Between a servo motor and the screw of an electric cylinder we need a housing that aligns the two and encloses the coupling. Measure from the motor's face, z towards the screw.

The motor is 38 mm square, with a pilot of 30 mm by 2.5 mm high and four M4 screws on a 46 mm circle that reach 8 mm in. At z = 55 lies the bearing retainer, with a register of 31.98 mm standing 2 mm towards the motor and four M3 threads on a 24 mm circle.

The coupling is 25 mm in diameter, from z = 14.5 to 44.5; the screw's 10 mm journal reaches in to z = 50. The coupling's two clamp screws, 8 mm off the axis at z = 19.5 and 39.5, need a 2.5 mm key from the -Y side, one after the other as the shaft is turned. A flat cover, 29 x 39 x 1.5 mm, closes that opening flush, with M2.5 screws at (-11.5, -15) and (11.5, 15) from its middle. Peak torque is 0.95 N m. We need 500 a year.

Alignment decides the process: I mill the housing from 6061-T6 square bar, with a bored location at each end. It is 40 mm square and 55 mm long, which just encloses the motor's screw pattern.

One 30 mm bore, 49 mm deep, serves as motor pilot and as room for the coupling. The end wall carries a 32 mm recess for the retainer's register and is 4 mm thick under it. The M3 heads sit inside the bore: on a 24 mm circle a 5.5 mm head reaches 14.75 mm from the axis, just within the 15 mm radius. At peak torque each M3 screw takes only 0.95 / 0.012 / 4 = 20 N sideways.

The window is 20 x 32 mm, enough for the key to reach both clamp screws. Around it a 1.5 mm deep seat, 0.2 mm larger than the cover all round, takes the cover flush, with a notch to pry it out.

The part in OpenSCAD (millimetres):

```openscad
// Coupling housing.

$fn = 96;
eps = 0.01;

PITCH = [[2.5, 0.45], [3, 0.5], [4, 0.7], [5, 0.8], [6, 1]];  // ISO coarse threads
CLEAR = [[2.5, 2.9], [3, 3.4], [4, 4.5], [6, 6.6], [12, 12.5]];
MOTOR_PILOT_D = 30;
MOTOR_PCD = 46;
HOUSING_W = 40;
HOUSING_L = 55;
HOUSING_R = 3;
HOUSING_BORE_L = 49;
HOUSING_HOLE_D = 12;
HOUSING_PCD = 24;
REGISTER_D = 32;  // centres the housing on the retainer
REGISTER_H = 2;
COVER_W = 29;
COVER_H = 39;
COVER_T = 1.5;
COVER_R = 2;
COVER_GAP = 0.2;
COVER_SCREWS = [[-11.5, -15], [11.5, 15]];
PRY_D = 4.4;
WINDOW_W = 20;
WINDOW_H = 32;
WINDOW_R = 5.5;
MOTOR_THREAD_L = 9.2;
COVER_THREAD_L = 5.3;

// A blind hole is drilled three pitches deeper than its thread.
function core_depth(size, thread) = thread + 3 * lookup(size, PITCH);

// Four places on the diagonals.
module bolt_circle(diameter) {
    side = diameter * cos(45);
    for (i = [-1, 1], j = [-1, 1])
        translate([i * side / 2, j * side / 2, 0]) children();
}

module rounded_rectangle(width, height, r) {
    offset(r = r) square([width - 2 * r, height - 2 * r], center = true);
}

// What drill and tap take out of a face at z = 0.
module tapped_hole(size, thread) {
    core = (size - lookup(size, PITCH)) / 2;
    depth = core_depth(size, thread);
    point = core * tan(20);
    rotate_extrude()
        polygon([
            [0, eps], [0, -depth - point], [core, -depth],
            [core, -thread], [size / 2, -thread], [size / 2, eps]
        ]);
}

// Front face, with x to the right, y up and z out of the housing.
module front() {
    translate([0, -HOUSING_W / 2, HOUSING_L / 2]) rotate([90, 0, 0]) children();
}

module housing() {
    difference() {
        linear_extrude(HOUSING_L)
            rounded_rectangle(HOUSING_W, HOUSING_W, HOUSING_R);

        // servo 40 input
        translate([0, 0, -eps]) {
            cylinder(d = HOUSING_HOLE_D, h = HOUSING_L + 2 * eps);
            cylinder(d = MOTOR_PILOT_D, h = HOUSING_BORE_L + eps);
        }
        bolt_circle(MOTOR_PCD)
            rotate([180, 0, 0]) tapped_hole(4, MOTOR_THREAD_L);

        translate([0, 0, HOUSING_L - REGISTER_H])
            cylinder(d = REGISTER_D, h = REGISTER_H + eps);
        bolt_circle(HOUSING_PCD)
            translate([0, 0, -eps])
                cylinder(d = lookup(3, CLEAR), h = HOUSING_L + 2 * eps);

        front() {
            // the cover's seat, with a notch to pry it out
            translate([0, 0, -COVER_T])
                linear_extrude(COVER_T + eps) {
                    rounded_rectangle(COVER_W + 2 * COVER_GAP, COVER_H + 2 * COVER_GAP, COVER_R + COVER_GAP);
                    translate([0, -COVER_H / 2]) circle(d = PRY_D);
                }

            translate([0, 0, -HOUSING_W / 2])
                linear_extrude(HOUSING_W / 2 + eps)
                    rounded_rectangle(WINDOW_W, WINDOW_H, WINDOW_R);

            for (p = COVER_SCREWS)
                translate([p[0], p[1], -COVER_T])
                    tapped_hole(2.5, COVER_THREAD_L);
        }
    }
}

housing();
```
